- Two of these stand side by side on a small yoke over a crane's elbow. The hoist rope runs between them and bends round one or the other as the arm folds.
- Datum: the level plane in which the rope arrives. It leaves rising by less than 2°.
- Rope: steel wire, 5 mm. It must not climb out between the two when slack.
- Axes: upright, 92 mm apart.
- Each turns on a 6204 bearing (20 x 47 x 14 mm), centred on the datum, its inner ring fixed.
- The yoke's top face lies 13 mm below the datum.
- Load: 2.6 kN in the rope during the overload test, bent by up to 133°.
- Indoors, some dust; 300 a year.

A rope lasts longer on a large sheave, but the axes are only 92 mm apart. At 90 mm outside diameter the two rims stand 2 mm apart, and a 5 mm rope can't slip out between them. The rope's centre then runs on 80 mm, 16 times its thickness.

The groove has a 2.7 mm root radius for the 5 mm rope. It is 7.5 mm deep, and its flanks open at 50° so that the rope enters without scraping.

Bent by 133°, the rope presses with 2 x 2.6 x sin 66.5° = 4.8 kN, inside the 6204's static rating of about 6.5 kN. The outer ring turns, so its seat is an N7 press fit, with a 40 mm lip on one side and a circlip groove on the other.

The width is 24 mm, which leaves 1 mm over the yoke. It is turned from C45 bar, groove and seat in one set-up so that they run true, and blackened.

CAD program (build123d, mm):

```python
"""Guide sheave. The rims of the two stand 2 mm apart, and shut the rope in."""

import math
from build123d import *

ROPE_D = 5
B6204 = (20, 47, 14)
N7 = 0.025
SHEAVE_W = 24
SHEAVE_LIP = 40
GROOVE_R, GROOVE_FLARE = 2.7, 50  # ISO 16625, one and a half ropes deep
GUIDE_PITCH_D, GUIDE_D = 80, 90


def sin(degrees):
    return math.sin(math.radians(degrees))


def cos(degrees):
    return math.cos(math.radians(degrees))


def tan(degrees):
    return math.tan(math.radians(degrees))


def polar(radius, degrees):
    return radius * cos(degrees), radius * sin(degrees)


def turned(start, outside, bore=(), edge=0.5):
    """A stepped round piece from z = start: (diameter, end) for each step outside and in the bore, with chamfered edges."""
    def side(steps):
        starts = [start, *(z for _, z in steps[:-1])]
        return [p for (d, z), low in zip(steps, starts) for p in ((d / 2, low), (d / 2, z))]
    points = side(outside) + side(bore or [(0, outside[-1][1])])[::-1]
    outline = []
    for before, here, after in zip(points[-1:] + points, points, points[1:] + points[:1]):
        a, b = Vector(before) - Vector(here), Vector(after) - Vector(here)
        if here[0] and edge and b.cross(a).Z > 0 and min(a.length, b.length) > 2 * edge:
            outline += [tuple(Vector(here) + v.normalized() * edge)[:2] for v in (a, b)]
        else:
            outline.append(here)
    with BuildPart() as piece:
        with BuildSketch(Plane.XZ):
            Polygon(*outline, align=None)
        revolve(axis=Axis.Z)
    return piece.part


def ring(bore, outside, low, high):
    with BuildPart() as band:
        with BuildSketch(Plane.XY.offset(low)):
            Circle(outside / 2)
            Circle(bore / 2, mode=Mode.SUBTRACT)
        extrude(amount=high - low)
    return band.part


SHEAVE_CLIP = (49.5, 2)  # DIN 472 groove


def sheave_blank(outside):
    return turned(-SHEAVE_W / 2, [(outside, SHEAVE_W / 2)], [(B6204[1] - N7, B6204[2] / 2), (SHEAVE_LIP, SHEAVE_W / 2)], 1)


pitch = GUIDE_PITCH_D
outside = GUIDE_D

seat, centre = B6204[2] / 2, (pitch - ROPE_D) / 2 + GROOVE_R
foot = polar(GROOVE_R, 90 + GROOVE_FLARE / 2)  # where a flank leaves the round root
mouth = foot[1] + (outside / 2 - centre - foot[0]) * tan(GROOVE_FLARE / 2)
with BuildPart() as sheave:
    add(sheave_blank(outside))
    add(ring(SHEAVE_LIP, SHEAVE_CLIP[0], -seat - SHEAVE_CLIP[1], -seat), mode=Mode.SUBTRACT)
    with BuildSketch(Plane.XZ):
        with BuildLine():
            root = ThreePointArc((centre + foot[0], foot[1]), (centre - GROOVE_R, 0), (centre + foot[0], -foot[1]))
            Polyline(root @ 1, (outside / 2, -mouth), (outside, -mouth), (outside, mouth), (outside / 2, mouth), root @ 0)
        make_face()
    revolve(axis=Axis.Z, mode=Mode.SUBTRACT)

result = sheave.part
```
